Corner post of a flat-pack display cabinet with glazed sides. Datum: the leg's axis, at the underside of the cross rail; x points outward, y to the nearer end of the cabinet (front or rear), z up.

- Leg: 20 mm square on the axis, entering from below up to z = 100.
- Cross rail: 20 mm square, running off toward -x, its top at z = 20. The post stands on it with 230 N.
- A flat strip, 21 x 1.5 mm, closes the post between y = -12 and -10.5. Two tabs on its -x edge, 20 mm long and 0.8 proud, centre on z = 35 and 865.
- Side pane: its edge at y = -15, in a soft liner that reaches 6 mm onto the glass. The liner's outer face, at x = 10.5, needs a lip to lie on that hides it.
- Back panel: lies on the plane x = -11.3, with M5 screws at y = 0, z = 220 and 680.
- The cabinet's top rests at z = 895.
- Nothing may pass x or y = 12.
- In a front post, an open door pushes on the corner at x = -11.3, y = 11.3 with 1,360 N.
- Coated; 6,000 a year.

Three sides round the leg and a lip for the glass can all come from one folded strip. I use 0.8 mm DC01, laser cut and bent on a press brake, then powder coated after welding.

The hollow is 21 mm, which leaves 0.5 mm a side round the leg. The outer side is 35 mm long and runs on to y = -23.7, so it covers the liner, which ends at -21. An open door's push lands on a rounded fold; that is to be tested.

The inner side is cut away for the lowest 20 mm, and the edge above sits on the cross rail. About 16 mm of 0.8 sheet carries 230 N there, or 18 MPa.

Two notches, 20.4 mm long and 1.5 deep, take the strip's tabs and fix its height with 0.4 mm of play. Two 5.8 mm holes pass the back's screws with room to square the panels; in a rear post, weld nuts go behind them. The post is 895 mm long, up to the cabinet's top.

The model, in build123d:

```python
"""Right-hand post."""

from build123d import *

ON = (Align.CENTER, Align.CENTER, Align.MIN)
HEIGHT = 1015
FLOOR_Z, LOWER_BAY, MIDDLE_BAY = 150, 295, 280
SHELF_Z = (FLOOR_Z + LOWER_BAY, FLOOR_Z + LOWER_BAY + MIDDLE_BAY)
EDGE = 20  # folded edge of the top and the shelves
BODY_TOP = HEIGHT - EDGE
SHEET, PLATE = 0.8, 1.5  # thickness of panels and frames, and of fittings
BEND = 2 * SHEET  # outside radius of a fold
M5_CLEAR = 5.8
TUBE = 20
LEG_Y = 188
BASE_Z = 100  # underside of the rails
SOCKET = TUBE / 2 + 0.5  # half the hollow of a post, with play for the folds and the coat
POST = SOCKET + SHEET  # half the width of a post
POST_SIDE, POST_L = 35, BODY_TOP - BASE_Z
STRIP_Y = LEG_Y - SOCKET - PLATE  # open face of a post strip
HOLE_DROP = 15
STRIP_Z = sum(SHELF_Z) / 2 - EDGE - HOLE_DROP
TAB_L, TAB_PLAY, TAB_Z = 20, 0.4, (-415, 415)  # tabs on a strip's inner edge lie flush in notches of the post's short side
BACK_SCREW_Z = (320, 780)


def folded(*corners, t=SHEET):
    """Section of a sheet that lies left of a line with square corners; its inside radius is its thickness."""
    ways = [(Vector(b) - Vector(a)).normalized() for a, b in zip(corners, corners[1:])]
    left = [Vector(), *[Vector(-w.Y, w.X) * t / 2 for w in ways], Vector()]
    with BuildSketch() as section:
        with BuildLine():
            FilletPolyline([Vector(c) + a + b for c, a, b in zip(corners, left, left[1:])], radius=1.5 * t)
        trace(line_width=t)
    return section.sketch


def pierce(plane, d, points, depth=2 * PLATE):
    """Holes through the wall that lies at a plane."""
    with Locations(plane), Locations(*points):
        Hole(d / 2, depth)


hand = 1

with BuildPart() as channel:
    with BuildSketch():
        add(folded((POST, POST - POST_SIDE), (POST, POST), (-POST, POST), (-POST, STRIP_Y - LEG_Y)))
    extrude(amount=POST_L)
    with Locations((-POST, 0, 0)):  # notch that sits on the cross rail
        Box(2 * BEND, POST_SIDE, TUBE, align=ON, mode=Mode.SUBTRACT)
    with Locations(*[(-POST, STRIP_Y - LEG_Y, STRIP_Z - BASE_Z + z) for z in TAB_Z]):  # notches for the strip's tabs
        Box(2 * BEND, 2 * PLATE, TAB_L + TAB_PLAY, mode=Mode.SUBTRACT)
    pierce(Plane.YZ.offset(-POST), M5_CLEAR, [(0, z - BASE_Z) for z in BACK_SCREW_Z])
    if hand < 0:
        mirror(about=Plane.XZ, mode=Mode.REPLACE)

result = channel.part
```
